The underside and the connector panel of a benchtop pump's case are to be one part. Millimetres: x from the case's front edge, y from its centreline, z from the part's underside.
- Case: recess 305 x 242, 1.5 deep, corner radius 6, starting at x3. Four rubber feet clamp the part there, with M4 screws at x10/301, y±114.
- Rear wall: opening 100 wide about y-18, up to z50. The panel bears on its inside at x306.5, in a seat 113 wide, up to z60.5. M3 screws enter clinch nuts at y-63/27, z55.
- Controller: underside z8, on pressed-in standoffs, 4.2 diameter, at x179.5/279.5, y-61/25, and x281.5, y-18.
- Panel openings: power jack 13 x 13 at y-54, z16.1; RJ11 14 x 15 at y-37/-20, z16.4; D-sub 32 x 13.6 at y9, z15.9; snap-in switch 13 x 19.2 at y-54, z35.
- Air for motors at x146/266, y67, and driver chips at x214.5, y-18.
- 500 a year.

The feet clamp this part against the case's rim, so the pump's weight passes straight through at the four screws. The sheet itself carries little more than the controller. Mild steel 1.5 mm thick is enough, fills the recess flush, and grips pressed standoffs and clinch nuts. It is laser-cut, folded once and zinc plated against wiping water.

The floor is 304.4 x 241.4 mm, which leaves 0.3 mm of play all round. The rear panel is folded up from the same sheet, so the board's sockets and their openings are located by one part. It is 112 mm wide and 60 mm high. It therefore laps the wall's opening by 6 mm at each side and 10 mm at the top, where the two screws sit.

The bend has an inside radius of 1 mm. The floor is cut back beside it and 2 mm past the bend line, so the metal does not tear at the ends.

Three groups of five slots, 36 x 3 mm, let air in under the motors and the driver chips.

The part in build123d (millimetres):

```python
"""Base."""

from build123d import *

CASE_L = 311
CASE_W = 248
RIM_Z = 15
WALL = 5
FOOT_IN = 10
FEET = [(x, s * (CASE_W / 2 - FOOT_IN)) for x in (FOOT_IN, CASE_L - FOOT_IN) for s in (-1, 1)]
BASE_T, BASE_BEND, BASE_R, REBATE, BASE_PLAY = 1.5, 1, 6, 3, 0.3
PANEL_X = 306.5
PANEL_Y = -18
PANEL_W = 112
PANEL_TOP = 75
OPENING_TOP = 65
BEND_RELIEF = 2
PANEL_SCREW_Z = (OPENING_TOP + PANEL_TOP) / 2
PANEL_SCREWS = [(PANEL_Y + s * 45, PANEL_SCREW_Z) for s in (-1, 1)]
BOARD_T = 1.6
MAIN_L = 130
STANDOFF_H = 8
STANDOFF_D = 4.2
MAIN_X = PANEL_X - BASE_T - 0.5 - MAIN_L / 2
MAIN_SCREWS = [(-60, -43), (-60, 43), (40, -43), (40, 43), (42, 0)]
STANDOFFS = [(MAIN_X + x, PANEL_Y + y) for x, y in MAIN_SCREWS]
JACK_Y = -36
SERIAL_YS = (-19, -2)
LOGIC_Y = 27
PORTS = [(JACK_Y, 6.5, 13, 13), *[(y, 6.8, 14, 15) for y in SERIAL_YS], (LOGIC_Y, 6.3, 32, 13.6)]  # y, height over the board, size: barrel jack, RJ11, DE-9
ROCKER_Y = PANEL_Y + JACK_Y
ROCKER_Z = 50
ROCKER_CUT = (13, 19.2)
CHANNEL_XS, END_Y = (146, 266), 118
COVER_L = 42
BLOCK_L = 16
BLOCK_FACE = END_Y - COVER_L
BLOCK_BACK = BLOCK_FACE + BLOCK_L
NIP = 0.2
BEARING_BACK = BLOCK_BACK + NIP
COLLAR_L = 3.5
PULLEY_Y = BEARING_BACK + COLLAR_L
MOTOR_Y = PULLEY_Y - 8.5
MOTOR_L = 40
CUT = Mode.SUBTRACT
TO_X = Rot(0, 90, 0)


def bent(plane, points, thick, radius):
    """Section of sheet whose middle follows the points, bent at the inner radius."""
    with BuildSketch(plane) as section:
        with BuildLine():
            FilletPolyline(*points, radius=radius + thick / 2)
        trace(line_width=thick)
    return section.sketch


def base_floor():
    with BuildSketch() as floor:
        with Locations((CASE_L / 2, 0)):
            RectangleRounded(CASE_L - 2 * (REBATE + BASE_PLAY), CASE_W - 2 * (REBATE + BASE_PLAY), BASE_R)
        with Locations((PANEL_X - BASE_T - BASE_BEND - BEND_RELIEF, PANEL_Y)):
            Rectangle(2 * WALL, PANEL_W + 2 * BEND_RELIEF, align=(Align.MIN, Align.CENTER), mode=CUT)
        with Locations(*FEET):
            Circle(2.25, mode=CUT)
        with Locations(*[(x, MOTOR_Y - MOTOR_L / 2) for x in CHANNEL_XS], (MAIN_X - 25, PANEL_Y)), GridLocations(8, 0, 5, 1):  # vents
            SlotOverall(36, 3, rotation=90, mode=CUT)
    return floor.sketch


def panel_openings():
    """The rear panel's cut-outs, by y and the height over the base's underside."""
    with BuildSketch() as openings:
        for y, z, wide, high in PORTS:
            with Locations((PANEL_Y + y, STANDOFF_H + BOARD_T + z)):
                RectangleRounded(wide, high, 1)
        with Locations((ROCKER_Y, ROCKER_Z - RIM_Z)):
            Rectangle(*ROCKER_CUT)
    return openings.sketch


x, z = PANEL_X - BASE_T / 2, BASE_T / 2
with BuildPart() as base:
    extrude(base_floor(), amount=BASE_T)
    extrude(bent(Plane.XZ.offset(-PANEL_Y), [(x - 5, z), (x, z), (x, PANEL_TOP - RIM_Z)], BASE_T, BASE_BEND), amount=PANEL_W / 2, both=True)
    with BuildSketch(Plane.YZ.offset(PANEL_X)):
        add(panel_openings())
    extrude(amount=-BASE_T, mode=CUT)
    with Locations(*STANDOFFS):
        Hole(STANDOFF_D / 2)
    with Locations(*[Pos(PANEL_X, y, z - RIM_Z) * TO_X for y, z in PANEL_SCREWS]):
        Hole(STANDOFF_D / 2, BASE_T)

result = base.part
```
